- Closes the back of a ring of eight magnet wedges in a gripper, and passes the piston's clamping force to the carrier that holds them.
- Datum: the wedges' back faces. They cover from 13.2 to 38.7 mm radius, north and south in turn.
- The carrier's seat for it is 82.3 mm across, with a wall 2.5 mm high round it. The piston's flat face must rest on this part and not on that wall.
- A piston spigot, 11.9 mm in diameter, passes through the middle. It has an R3 fillet at the piston's face and enters a 12 mm bore directly beyond this part.
- Clamping force about 4 kN. Moist air is possible.
- 400 a year, with no press tool.

Mild steel S235 suits a plate behind alternating poles: it closes the flux left at the back, and the magnets draw it into its seat during assembly. It is a flat ring, laser-cut from sheet without tooling, then zinc plated against rust.

Two things set the thickness of 3 mm. It must stand above the 2.5 mm wall, and does so by 0.5 mm, so the piston clamps the plate. It must also give the spigot's R3 fillet its full height before the 12 mm bore begins.

The fillet spreads to 11.9 + 2 x 3 = 17.9 mm at the piston's face. A 19.5 mm hole clears it by 0.8 mm all round and still backs the wedges completely, as their faces begin at 13.2 mm radius. The outside is 82 mm, which drops into the seat with 0.15 mm all round.

The model, in CadQuery:

```python
"""Back plate."""

import cadquery as cq

PLATE_D, PLATE_T, PLATE_HOLE = 82, 3, 19.5

plate = (
    cq.Workplane("XY")
    .circle(PLATE_D / 2)
    .circle(PLATE_HOLE / 2)
    .extrude(PLATE_T)
)

result = plate
```
